This panel roofs the middle of a mine vehicle against drips, dust and small stones; light alloy is barred outside, and two are needed a year. It lies on two upright steel sheets whose outer faces are 219 mm apart. From the middle of its rear edge, on the underside, their M5 threads are 25 and 190 mm forward and 16 mm down, on both sides, and a rib stands out from each sheet 31 mm down, and falls away behind 279 mm. Behind 335 mm the sheets' tops lie 2 mm below the panel. Side covers meet it from 338 mm forward, where they are 384 mm apart and 4 mm lower, to 730 mm, where they are 228 mm apart and a hood begins. From 330 mm backward they slope down, and reach in to 4 mm from the sheets. A sampling arm 10 mm thick swings up through the roof on the centre line, between 580 and 685 mm; to be fitted it is lowered 7 mm to the right of its place.

With light alloy barred, I use 0.8 mm DC01 steel, laser cut, folded and painted. It stays light and needs no tool.

Behind the side covers the panel narrows to the two sheets and folds down over them. These flanges are 28 mm deep: they take the screws at 16 mm and stop at least 3 mm above the ribs. A notch at the front end of each fold keeps the sheet from tearing where the wide part begins.

Further forward the outline follows the side covers and the hood with a gap, so each can come off without the others. It is 0.5 mm at the front, opens to 3 mm at the wide part's rear corners, and is 5 mm along that part's rear edge. The arm has to come out before the panel can. Here the panel only rests on the sheets, without screws. That is quick to open, but it may rattle.

The arm's slot is 130 × 22 mm, from 570 to 700 mm forward. It reaches 14 mm to the right of the centre line and 8 to the left, since the arm comes down 7 mm to the right.

As drawn, the panel doesn't keep everything out: drips, dust and grit get in by the gaps, and small stones too by the slot. Strips of 1 mm antistatic rubber must be glued on. Along the sides and the rear edge of the wide part they reach 15 mm out over the side covers. At the front the strip sits on the hood, which rises from there, and laps back over the panel. Two more meet over the slot on the centre line, and bend to let the arm through. A few drips may still get in beside it, and whether it then swings freely must be tried.

CAD program (FreeCAD, mm):

```python
"""Top cover.

x points forward, y to the left and z up. The middle of the rear edge, on the underside, lies at (-1420, 0, 1082)."""

import math
import FreeCAD as App
import Part
from FreeCAD import Vector


def tan(degrees):
    return math.tan(math.radians(degrees))


X, Y, Z = Vector(1, 0, 0), Vector(0, 1, 0), Vector(0, 0, 1)
CLEAR = {3: 3.4, 4: 4.5, 5: 5.5, 6: 6.6, 8: 9, 10: 11, 12: 12.5, 16: 16.5, 32: 32.5, 45: 45.5}
HALF_WIDTH, SHOULDER_X, TAPER = 300, -945, 12  # the flanks run in from the shoulder to the nose
TOP_Z = 1082
SPINE_Y, SPINE_T, SPINE_END_X = 108, 1.5, -1420  # the spines are the two upright sheets under the panel
COVER_T = 0.8
EDGE_BREAK = 0.2  # on the open edges of large sheets and tubes, which are brushed; small ones are tumbled
JIB_X = -825
JIB_SLOT = (-14, 8)


def mirrored(p):
    return Vector(p.x, -p.y, p.z)


def flank(x, z):
    """A point on the left flank's outer face."""
    return Vector(x, min(HALF_WIDTH, HALF_WIDTH - (x - SHOULDER_X) * tan(TAPER)), z)


def in_facet(x, z, a, b, c):
    """The point at x and z in the plane through a, b and c."""
    n = (b - a).cross(c - a)
    return Vector(x, a.y - (n.x * (x - a.x) + n.z * (z - a.z)) / n.y, z)


PEAK = flank(SHOULDER_X, 898)
CHEEK = flank(-435, 912)
CROWN = Vector(-1085, 190, TOP_Z)
TEMPLE = in_facet(-690, TOP_Z, PEAK, CHEEK, CROWN)
TOP_SCREWS = [Vector(x, SPINE_Y + SPINE_T, TOP_Z - 16) for x in (-1230, -1395)]


def polygon(corners):
    """A face through the corners."""
    return Part.Face(Part.makePolygon(corners + corners[:1]))


def pierce(sheet, d, places, reach=9):
    """Holes through a wall."""
    return sheet.cut([Part.makeCylinder(d / 2, 2 * reach, p - Y * reach, Y) for p in places])


def facet_plate(corners, up, bent, edge_break):
    """A flat of a folded sheet; its sides are chamfered unless they run into a bend."""
    plate = polygon(corners).extrude(up)
    free = [(a + b) * 0.5 + up * top for k, (a, b) in enumerate(zip(corners, corners[1:] + corners[:1])) if k not in bent for top in (0, 1)]
    return plate.makeChamfer(edge_break, [e for e in plate.Edges if any(e.CenterOfMass.distanceToPoint(p) < 1e-3 for p in free)])


edge, gap = SPINE_Y + SPINE_T, 0.5

# the panel, which ends where the bends begin
start, end = Vector(CROWN.x - 8, edge - COVER_T, TOP_Z), Vector(SPINE_END_X, edge - COVER_T, TOP_Z)
relief = [Vector(x, edge - 5, TOP_Z) for x in (CROWN.x, start.x)]
half = [TEMPLE - X * gap - Y * gap, CROWN - Y * gap, *relief, start, end]
panel = facet_plate(half + [mirrored(p) for p in half[::-1]], Z * COVER_T, (4, 6), EDGE_BREAK)

# the left bend, with an inner radius of one thickness, and its flange
up = Z * COVER_T
bend = polygon([start, end, end + up, start + up]).revolve(start - up, X * -1, 90)
corners = [Vector(x, edge, z) for x, z in (
    (end.x, TOP_Z - COVER_T), (start.x, TOP_Z - COVER_T), (start.x, TOP_Z - 28), (end.x, TOP_Z - 28))]
flange = facet_plate(corners, Y * COVER_T, (0,), EDGE_BREAK)

sides = [bend, flange]
sides += [s.mirror(Vector(0, 0, 0), Y) for s in sides]
cover = panel.multiFuse(sides).removeSplitter()
cover = pierce(cover, CLEAR[5], TOP_SCREWS + [mirrored(p) for p in TOP_SCREWS])

# the sampling arm (jib) swings in this slot
slot_x, slot_y = JIB_X + 40, sum(JIB_SLOT) / 2
length, width = 130, JIB_SLOT[1] - JIB_SLOT[0]
slot = Part.makeBox(length, width, COVER_T + 2, Vector(slot_x - length / 2, JIB_SLOT[0], TOP_Z - 1))
slot = slot.makeFillet(4, [e for e in slot.Edges if abs(e.CenterOfMass.z - TOP_Z - COVER_T / 2) < 0.1])
cover = cover.cut(slot).Solids[0]

# break the slot's upper and lower edges
rims = [e for e in cover.Edges
        if abs(e.CenterOfMass.x - slot_x) < length / 2 + 0.1
        and abs(e.CenterOfMass.y - slot_y) < width / 2 + 0.1
        and abs(e.CenterOfMass.z - TOP_Z - COVER_T / 2) > 0.3]
cover = cover.makeChamfer(EDGE_BREAK, rims)

result = cover
Part.show(result)
```
